A control panel's rest is clamped to the tubular handle of a robot cart. One half of the clamp, a block that carries the rest, exists. Design the removable half.

- Tube: Ø30 mm, painted aluminium, its axis the datum.
- The block's joint face lies 0.25 mm on its own side of the axis. It is 36 mm long along the tube and reaches 31 mm to each side.
- The block has four M4 threads, square to the joint face, 25 mm each side of the axis and 10 mm each side of mid-length.
- The rest must not turn when a person leans on the panel: 11 N m about the tube.
- People push the cart by this handle, so their hands slide over the part.
- The rental firm moves the rest between carts; it must come off with one key.
- One per robot, 150 a year.

Friction on the tube has to hold 11 N m. With a coefficient of 0.15 and a 15 mm radius, the halves must press together with 11/(2 × 0.15 × 0.015) = 2.4 kN, about 0.6 kN for each of four M4 screws. That is an easy load for them.

The jaw is milled from 6061 as a half ring with two flat ears. Its bore matches the Ø30 tube, and its joint face stops 0.25 mm short of the axis. With the block this leaves a 0.5 mm slit, so the screws squeeze the tube before the faces can meet.

The ring is 3.5 mm thick, which keeps the grip slim. The ears are 6 mm thick, and 4.5 mm fillets blend them into the ring. Countersunk holes hide the screw heads from passing hands. Tumbling takes off the remaining edges before black anodising.

The model, in FreeCAD:

```python
"""Holder jaw. Four screws across the slit draw it to the block, and squeeze the tube."""

import math
import FreeCAD as App
import Part
from FreeCAD import Vector


def polar(radius, angle, centre=(0, 0)):
    return centre[0] + radius * math.cos(math.radians(angle)), centre[1] + radius * math.sin(math.radians(angle))


def corners(x, y, centre=(0, 0)):
    return [(centre[0] + i * x, centre[1] + j * y) for i in (-1, 1) for j in (-1, 1)]


CLEARANCE = {3: 3.4, 4: 4.5, 5: 5.5, 6: 6.6, 8: 9, 10: 11, 12: 13.5, 16: 17.5}
SUNK_HEAD = 2.24  # ISO 10642, times the thread
HANDLE_D = 30
JAW_W = 36
JAW_HALF = 31
JAW_EAR = 6
JAW_RING = 18.5
JAW_GAP = 0.5
JAW_SCREWS = corners(25, 10)


def countersunk(places, m, depth):
    """The cutters of countersunk holes that go down along -x from places."""
    down = Vector(-1, 0, 0)
    radius, head = CLEARANCE[m] / 2, SUNK_HEAD * m / 2
    cutters = []
    for place in places:
        cutters.append(Part.makeCone(head, radius, head - radius, place, down))
        cutters.append(Part.makeCylinder(radius, depth, place, down))
    return cutters


JAW_FACE = JAW_GAP / 2 + JAW_EAR
JAW_HOLES = [Vector(JAW_FACE, *point) for point in JAW_SCREWS]

# The fillet between ear and ring touches both from outside
fillet = 4.5
fillet_x = JAW_FACE + fillet
fillet_y = math.sqrt((JAW_RING + fillet) ** 2 - fillet_x ** 2)
angle = math.degrees(math.atan2(fillet_y, fillet_x))
ring_end = polar(JAW_RING, angle)
fillet_mid = polar(fillet, 180 + angle / 2, (fillet_x, fillet_y))

slit = JAW_GAP / 2
bore_y = math.sqrt((HANDLE_D / 2) ** 2 - slit ** 2)


def at(x, y):
    return Vector(x, y, -JAW_W / 2)


outline = Part.Wire([edge.toShape() for edge in (
    Part.LineSegment(at(slit, -bore_y), at(slit, -JAW_HALF)),
    Part.LineSegment(at(slit, -JAW_HALF), at(JAW_FACE, -JAW_HALF)),
    Part.LineSegment(at(JAW_FACE, -JAW_HALF), at(JAW_FACE, -fillet_y)),
    Part.Arc(at(JAW_FACE, -fillet_y), at(fillet_mid[0], -fillet_mid[1]), at(ring_end[0], -ring_end[1])),
    Part.Arc(at(ring_end[0], -ring_end[1]), at(JAW_RING, 0), at(*ring_end)),
    Part.Arc(at(*ring_end), at(*fillet_mid), at(JAW_FACE, fillet_y)),
    Part.LineSegment(at(JAW_FACE, fillet_y), at(JAW_FACE, JAW_HALF)),
    Part.LineSegment(at(JAW_FACE, JAW_HALF), at(slit, JAW_HALF)),
    Part.LineSegment(at(slit, JAW_HALF), at(slit, bore_y)),
    Part.Arc(at(slit, bore_y), at(HANDLE_D / 2, 0), at(slit, -bore_y)),
)])

jaw = Part.Face(outline).extrude(Vector(0, 0, JAW_W))
for cutter in countersunk(JAW_HOLES, 4, JAW_EAR):
    jaw = jaw.cut(cutter)

result = jaw
Part.show(result)
```
